- Task: half of a fixed blade row near the inlet of a turbomolecular pump. It must pass gas downward freely and hinder its return.
- Installed from the side, two halves to a row, because the rotor between them is one piece.
- Rotor, measured from the row's underside: blades end at -1.5 mm and begin again at 14.5 mm. They reach 304 mm in diameter, and their tops lean anticlockwise seen from above, at 42 to 48° near the hub and about 30° at the tip. The hub between them is 146 mm across.
- Spacer rings clamp the row from above and below, between diameters 307 and 318 mm.
- Speed 25,000 rpm; contact would wreck the pump.
- Exposed to chlorine, fluorinated gases and high vacuum.
- Two rows a pump, so 6,000 halves a year.

The row has 13 mm of height between rotor blades. At 35°, a blade that fills it is 13 / sin 35° = 22.7 mm wide. With twenty blades to the full circle, the pitch near the hub is 25 mm. Blades bent up from sheet would need about 6 mm of that for spoke, slit and bend, so this half is milled from 6061 plate and nickel plated.

The blades lean against the rotor's. Seen along the axis, each covers 13 / tan 35° + 1 / sin 35° = 20.3 mm, which leaves 4.7 mm open at the root. A cutter can therefore finish one face of the blades from each side of the plate.

Two rims of full height hold every blade at both ends, so 1 mm of thickness is enough. The outer rim is what the spacer rings clamp. The inner one keeps 1.5 mm from the hub.

The ten blades are spaced so that none crosses the split, and each half ends 0.1 mm short of the centre line.

The model, in build123d:

```python
"""Upper stator. Half a milled row: blades between two rims, leaning against the rotor's."""

from math import dist, radians, sin, tan
from build123d import *

def section(*corners, edge=0.4, datum=0):
    """Half section (r, z), anticlockwise. Square outside corners are broken by edge, or by a corner's third number."""
    points = []
    for a, b, c in zip(corners[-1:] + corners[:-1], corners, corners[1:] + corners[:1]):
        ways = [((p[0] - b[0]) / dist(p[:2], b[:2]), (p[1] - b[1]) / dist(p[:2], b[:2])) for p in (a, c)]
        square = b[0] > 0 and ways[0][1] * ways[1][0] - ways[0][0] * ways[1][1] > 0.99
        size = b[2] if len(b) > 2 else edge * square
        points += [(round(b[0] + size * u, 3), round(b[1] + size * v - datum, 3)) for u, v in ways[:2 if size else 1]]
    return points


def ring(inner, outer, height, edge=0.4):
    return section((inner, 0), (outer, 0), (outer, height), (inner, height), edge=edge)


WALL_R = 153.5
RIM_R = 159
STATORS = {"lower": (101.5, 7, 28, 27), "middle": (79.5, 11.5, 20, 34), "upper": (74.5, 13, 10, 35)}  # bore radius, height, blades a half, angle
BLADE_T, INNER_RIM_R, STATOR_R, SPLIT = 1, 79.5, RIM_R - 0.2, 0.1


def revolved(points, mode=Mode.ADD):
    with BuildSketch(Plane.XZ) as sketch:
        Polygon(*points, align=None)
    revolve(sketch.sketch, Axis.Z, mode=mode)


def make_blade(root, tip, height, angles, thickness, reach):
    """One blade along +x, lofted from root to tip and trimmed at radius reach. A positive angle leans its top toward +y."""
    with BuildPart() as blade:
        for x, angle, t in zip((root, tip), angles, (thickness, BLADE_T)):
            lean, half = height / 2 / tan(radians(angle)), t / 2 / abs(sin(radians(angle)))
            with BuildSketch(Plane.YZ.offset(x)):
                Polygon((-lean - half, 0), (-lean + half, 0), (lean + half, height), (lean - half, height), align=None)
        loft(ruled=True)
        Cylinder(reach, 3 * height, rotation=(0, 0, 180), mode=Mode.INTERSECT)
    return blade.part


bore, height, count, angle = STATORS["upper"]
blade = make_blade(bore + 1, RIM_R, height, (-angle, -angle), BLADE_T, RIM_R - 2)
with BuildPart() as stator:
    revolved(ring(bore, INNER_RIM_R, height, edge=0))
    revolved(ring(WALL_R, STATOR_R, height, edge=0))
    with PolarLocations(0, count, 90 / count, 180):
        add(blade)
    split(bisect_by=Plane.ZX.offset(SPLIT))

result = stator.part
```
